Setters turn this part by finger to centre a terminal within 0.2 mm in a crimping applicator; it shifts a feed block by 8 mm across a lever and is held endways by a fork on the lever's left side. From the fork's inner face, the 2 mm thick fork extends to the left, with a slot 3.9 mm wide and open to the front; to the right, the block's M4 thread of 0.7 mm pitch, 16 mm long, begins between 4 and 12 mm away, behind a 4.5 mm relief 2 mm deep. Inside the lever, the channel's floor is 5 mm behind the axis and its lower wall 4 mm below. The block is locked by another screw during work, but up to 17 N can reach this one if the lock is slack; 1,000 a year, on dry benches.

A 0.7 mm pitch makes the 0.2 mm tolerance about 100° of turn, which fingers can set easily. The screw must push and pull, so it has a collar on each side of the fork.

The neck between them is 3.6 mm in diameter, still thicker than the M4 thread's core, and 2.2 mm long for the 2 mm fork. The 6.5 mm collars overlap the 3.9 mm slot by 1.3 mm a side, and the inner one clears the channel's lower wall by 0.75 mm.

The thread ends 31 mm from the fork. The block's thread reaches 12 + 16 = 28 mm at most, so all of it stays engaged at every setting. A 3 mm tip leads the screw in.

The head is 9 mm across, for a knurl rolled on the lathe. Every feature is round about one axis and the load is small, so I turn it from free-cutting 11SMnPb30 and blacken it.

CAD program (FreeCAD, mm):

```python
"""Adjusting screw; z = 0 is the fork's inner face and z runs to the right, into the block."""

import FreeCAD as App
import Part
from FreeCAD import Vector

PLATE_T = 2  # thickness of the fork
ADJUSTER_NECK = 3.6
ADJUSTER_COLLAR = 6.5
ADJUSTER_HEAD = 9
ADJUSTER_KNURL = (-18, -7.5)
ADJUSTER_L = 31.5
DOG_D = 3
DOG_L = 0.5
ADJUSTER = [(ADJUSTER_HEAD - 2, ADJUSTER_KNURL[0]), (ADJUSTER_HEAD, ADJUSTER_KNURL[0] + 1), (ADJUSTER_HEAD, ADJUSTER_KNURL[1]),
            (ADJUSTER_COLLAR, ADJUSTER_KNURL[1]), (ADJUSTER_COLLAR, -PLATE_T - 0.1), (ADJUSTER_NECK, -PLATE_T - 0.1),
            (ADJUSTER_NECK, 0.1), (ADJUSTER_COLLAR, 0.1), (ADJUSTER_COLLAR, 1.5), (4, 1.5), (4, ADJUSTER_L - DOG_L),
            (DOG_D, ADJUSTER_L - DOG_L), (DOG_D, ADJUSTER_L)]


def turned(profile):
    """Revolves (diameter, z) points about the z axis."""
    points = [(0, profile[0][1]), *[(d / 2, z) for d, z in profile], (0, profile[-1][1])]
    wire = Part.makePolygon([Vector(x, 0, z) for x, z in points + points[:1]])
    return Part.Face(wire).revolve(Vector(0, 0, 0), Vector(0, 0, 1), 360)


screw = turned(ADJUSTER)

result = screw
Part.show(result)
```
